We need the end bearing holder for a camera head's tilt shaft. One design serves both ends: 300 a year for 150 robots.

Measure outward from the inside of the housing wall. The wall is 5 mm thick with a 58 mm bore and four M3 threads on a 67 mm circle. The 20 mm shaft turns 90° each way in a 20 × 32 × 7 bearing, which is pressed on the shaft and must slide in the holder. At one end a wave washer, 1.4 mm high when fitted, pushes the bearing inward with 57 N. A 20 × 28 × 4 seal keeps drips out. The camera housing turns past at 18 mm.

At one end only, two 6 × 14 mm pins, 21.5 mm from the axis, stop a round 6 mm finger that stands square out of the shaft. With the cameras level the finger points midway between two of the threads, and the pins stand 109° to each side of that line. The drive can push 8 N m against one. Shaft and cameras weigh up to 4 kg.

Bearing, seal and housing must share one axis, so the part is turned from aluminium 6061-T6, with spigot, bearing seat and seal seat in one chucking.

The spigot is 57.97 mm for the 58 mm bore. A flange of 76 × 4 mm takes four countersunk M3 screws. A 40 mm nose ends at 17 mm, 1 mm short of the camera housing.

The bearing seat is 32.02 mm, so the ring slides. It is 8.4 mm deep: 7 for the bearing and 1.4 for the washer. At the other end the bearing stands straight on the shoulder, which locates the shaft.

The stop pins press into holes 6 mm deep. The finger meets a pin √(21.5² − 6²) = 20.65 mm from the axis, so at 8 N m one pin takes 8/0.02065 = 387 N. The holes are blind, with 3 mm of metal behind them, so no water comes through them in the cap that gets no pins, and both ends use the same part. The flange meets the housing metal to metal, so it and its four screws must be bedded in sealing compound to keep drips out.

The part in build123d (millimetres):

```python
"""Side cap. Holds a tilt bearing and its seal; z = 0 is the inside of the housing's wall."""

import math
from build123d import *

def sin(degrees):
    return math.sin(math.radians(degrees))


def cos(degrees):
    return math.cos(math.radians(degrees))


def four(x, y, at=(0, 0)):
    """The corners of a pattern, x and y to each side of a point."""
    return [(at[0] + i * x, at[1] + k * y) for i in (-1, 1) for k in (-1, 1)]


def square_on(circle):
    """Four points at 45 degrees on a bolt circle."""
    return four(circle / 2 * cos(45), circle / 2 * cos(45))


UP = (0, 0, 1)
DOWN = (0, 0, -1)
RIGHT = (1, 0, 0)
BACK = (0, 1, 0)
SIDES = (1, -1)
CLEAR = {3: 3.4, 4: 4.5, 5: 5.5, 6: 6.6, 8: 9}
LEAD_IN, PRESS = 0.5, 0.02
HOUSING_HALF = 57
HOUSING_WALL = 5
INSIDE_HALF = HOUSING_HALF - HOUSING_WALL
SIDE_BORE, SIDE_FLANGE, SIDE_SCREWS = 58, (76, 4), square_on(67)
TILT_BEARING = (20, 32, 7)
TILT_SEAL = (20, 28, 4)
TILT_SLIP = 0.02
WAVE_GAP = 1.4
TILT_SEAT_L = TILT_BEARING[2] + WAVE_GAP
STOP_D = 6
STOP_DEPTH = 6
STOP_R = 21.5
STOP_ANGLE = 109
POD_X = 70
HANGING = (Align.CENTER, Align.CENTER, Align.MAX)
CUT = Mode.SUBTRACT


def facing(point, way=UP, across=None):
    """A place whose z points the given way."""
    z = Vector(way).normalized()
    x = Vector(across or (RIGHT if abs(z.X) < 0.9 else BACK))
    return Location(Plane(origin=point, z_dir=z, x_dir=x - z * x.dot(z)))


def on_z(points, z, way=UP):
    return [facing((x, y, z), way) for x, y in points]


def drill(d, depth, places):
    with Locations(*places):
        Cylinder(d / 2, depth, align=HANGING, mode=CUT)


def countersink(d, depth, places):
    """For a screw to ISO 10642."""
    drill(CLEAR[d], depth, places)
    with Locations(*places):
        Cone(d / 2, 1.12 * d, 0.62 * d, align=HANGING, mode=CUT)


def turned(profile):
    """Revolves points (radius, z) about z."""
    with BuildSketch(Plane.XZ) as half:
        Polygon(*profile, align=None)
    revolve(half.sketch, Axis.Z)


def stepped(*steps, chamfer=LEAD_IN):
    """Points (radius, z) along steps (diameter, from, to), with a chamfer on each corner that stands out."""
    points = []
    for k, (d, z0, z1) in enumerate(steps):
        way = math.copysign(1, z1 - z0)
        for z, other, inward in ((z0, k - 1, 1), (z1, k + 1, -1)):
            drop = way * (d - steps[other][0]) / 2 if 0 <= other < len(steps) else 9
            edge = [(d / 2 - way * chamfer, z), (d / 2, z + inward * way * chamfer)]
            points += edge[::inward] if drop > 1.4 else [(d / 2, z)]
    return points


SIDE_CAP_END = POD_X - 1 - INSIDE_HALF
SIDE_CAP_PROFILE = [
    *stepped((SIDE_BORE - 0.03, 0, HOUSING_WALL), (SIDE_FLANGE[0], HOUSING_WALL, HOUSING_WALL + SIDE_FLANGE[1]), (40, HOUSING_WALL + SIDE_FLANGE[1], SIDE_CAP_END)),
    *stepped((22, SIDE_CAP_END, SIDE_CAP_END - 1.5), (TILT_SEAL[1], SIDE_CAP_END - 1.5, TILT_SEAT_L), (TILT_BEARING[1] + TILT_SLIP, TILT_SEAT_L, 0)),
]
STOP_PINS = [(STOP_R * cos(STOP_ANGLE), s * STOP_R * sin(STOP_ANGLE)) for s in SIDES]

with BuildPart() as cap:
    turned(SIDE_CAP_PROFILE)
    countersink(3, SIDE_FLANGE[1], on_z(SIDE_SCREWS, HOUSING_WALL + SIDE_FLANGE[1]))
    drill(STOP_D - PRESS, STOP_DEPTH, on_z(STOP_PINS, 0, DOWN))  # blind, so the cap without pins stays tight

result = cap.part
```
